On a rover's axle, a lock nut must clamp a ball bearing's inner ring, but the nut is too wide to touch it directly. Design what goes between.

- Nut: M17 x 1, face 28 mm across; it turns against this part while being tightened.
- Bearing: inner ring 17 mm bore, 21.2 mm outside; the outer ring begins at 21.7 mm and stands still.
- Distance from nut face to bearing face: 3 mm.
- Shaft: 17.01 mm at the bearing seat, thread crests 17 mm.
- Housing bore round the bearing: 30 mm. It begins 1 mm before the bearing's face.
- Number needed: 24 a year.

The part has two faces with different jobs, so it is a stepped washer, turned from bar.

Toward the nut it is 28 mm across and 2.5 mm thick, to take the nut's whole face. Toward the bearing a nose of 20.4 mm stands 0.5 mm proud. The nose stays 0.4 mm inside the inner ring's edge, and the step holds the wide part clear of the shield and the still outer ring.

The 28 mm rim reaches half a millimetre into the 30 mm housing bore, with 1 mm to spare all round. The 17.1 mm bore passes the thread and slides on the seat.

The nut scrubs on this face as it is tightened. I therefore choose stainless steel 303 over aluminium, which would gall, and passivate it.

The part in CadQuery (millimetres):

```python
"""Nut spacer. Takes the lock nut's whole face; its nose bears on the inner ring, and the rest stands clear of shield and outer ring."""

import cadquery as cq

NUT_D = 28
SPACER_D, SPACER_BORE, NUT_SPACER_L, SPACER_NOSE = 20.4, 17.1, 3, 0.5  # the nose bears on the inner ring only

spacer = (
    cq.Workplane("XY")
    .circle(NUT_D / 2)
    .extrude(NUT_SPACER_L - SPACER_NOSE)
    .edges("%CIRCLE")
    .chamfer(0.3)
    .faces(">Z")
    .workplane()
    .circle(SPACER_D / 2)
    .extrude(SPACER_NOSE)
    .faces(">Z")
    .workplane()
    .hole(SPACER_BORE)
    .edges(cq.selectors.RadiusNthSelector(0))
    .chamfer(0.3)
)

result = spacer
```
